We need a holder that keeps a glass prism down on its seat inside a pair of binoculars. There are two per product, so 100,000 a year.

Take the seat face as zero height and the prism's middle as centre. The prism is 20 mm wide between its flat sides. Its ridge runs across that width as a flat 1.4 mm wide, 21.25 mm above the seat. Two M1.6 threaded holes in the seat lie 13.2 mm either side of centre, in line with the ridge.

The glass weighs 23 g and must stay seated through 5 g jolts, which is 1.1 N. It also has to give way when a screw tips the prism by up to 0.4 degrees during alignment, and press it back afterwards. The inside is dry and slightly dusty. Don't load the glass at its sides.

The holder must be a spring, since the prism is tipped under it. A bridge of phosphor bronze strip, 0.38 x 4 mm, does this in one stamped and bent piece, which suits 100,000 a year.

Its legs stand 0.3 mm clear of the glass on each side. The top slopes down 6 degrees from both corners to a rounded crown of 8 mm radius, so it touches only the middle of the ridge and no edge digs in. Unloaded, the crown sits 0.4 mm below the ridge. Screwing down the feet bends it by that much. The legs hold the top's corners, which makes it about twice as stiff as a strip on loose ends, so it presses with about 2 × 48 × 110,000 × 0.0183 × 0.4 / 21³ = 8 N, an estimate to be tested, against the 1.1 N needed. The held corners also take a third of the bending off the middle, so at 8 N the top sees about 8 × 21 / 6 / 0.096 = 292 MPa, and the strip must be of hard temper, which yields at about 500 MPa.

The bends have a 0.8 mm inside radius, about two thicknesses. The feet have 1.8 mm holes for the M1.6 screws.

CAD program (FreeCAD, mm):

```python
"""Front prism strap."""

from math import cos, radians, sin

import FreeCAD as App
import Part
from FreeCAD import Vector

PORRO_STEP = 23
PRISM_TIP = 0.3
PRISM_FLAT = 0.7
PRISM_ENDS = (10, 10)  # radii
PAD_H = 0.15
STRAP_T, STRAP_W, STRAP_R, STRAP_BOW, STRAP_CROWN, STRAP_HOLE, STRAP_FOOT, STRAP_PRELOAD = 0.38, 4, 0.8, 6, 8, 2.9, 4.7, 0.4
STRAP_HALF = 10.3


def polar(r, angle, about=(0, 0)):
    return about[0] + r * cos(radians(angle)), about[1] + r * sin(radians(angle))


def prism_apex():
    return PORRO_STEP / 2 + max(PRISM_ENDS) + PRISM_TIP


def strap_bends():
    """Its top is bowed down on to the prism's ridge, and presses it with about 8 N.

    Each bend is a centre, a middle radius, a first angle and a turn to the left.
    """
    r, bow = STRAP_R + STRAP_T / 2, radians(STRAP_BOW)
    middle = STRAP_HALF + STRAP_T / 2
    slope = (middle - r - (r + STRAP_CROWN) * sin(bow)) / cos(bow)
    leg = PAD_H + prism_apex() - PRISM_FLAT - STRAP_PRELOAD - r * (1 + cos(bow)) + slope * sin(bow) + STRAP_CROWN * (1 - cos(bow))
    low = STRAP_T / 2 + r
    high = low + leg
    crown = high + (r + STRAP_CROWN) * cos(bow) - slope * sin(bow)
    return [
        ((-middle - r, low), r, -90, 90),
        ((-middle + r, high), r, 180, -90 - STRAP_BOW),
        ((0, crown), STRAP_CROWN, 270 - STRAP_BOW, 2 * STRAP_BOW),
        ((middle - r, high), r, 90 + STRAP_BOW, -90 - STRAP_BOW),
        ((middle + r, low), r, 180, 90),
    ]


def make_strap():
    end = STRAP_HALF + STRAP_FOOT
    x = -STRAP_W / 2
    edges = []
    start = Vector(x, -end, STRAP_T)
    # along the upper side, then back along the lower one
    for way, off in ((1, STRAP_T / 2), (-1, -STRAP_T / 2)):
        for centre, radius, angle, turn in strap_bends():
            r = radius - off if turn > 0 else radius + off
            points = [polar(r, angle + turn * k / 2, centre) for k in range(3)]
            first, middle, last = [Vector(x, way * y, z) for y, z in points]
            edges.append(Part.LineSegment(start, first).toShape())
            edges.append(Part.Arc(first, middle, last).toShape())
            start = last
        for z in (STRAP_T / 2 + off, STRAP_T / 2 - off):
            corner = Vector(x, way * end, z)
            edges.append(Part.LineSegment(start, corner).toShape())
            start = corner
    strap = Part.Face(Part.Wire(edges)).extrude(Vector(STRAP_W, 0, 0))

    holes = [
        Part.makeCylinder(0.9, 2, Vector(0, side * (STRAP_HALF + STRAP_HOLE), -1))
        for side in (-1, 1)
    ]
    return strap.cut(holes)


result = make_strap()
Part.show(result)
```
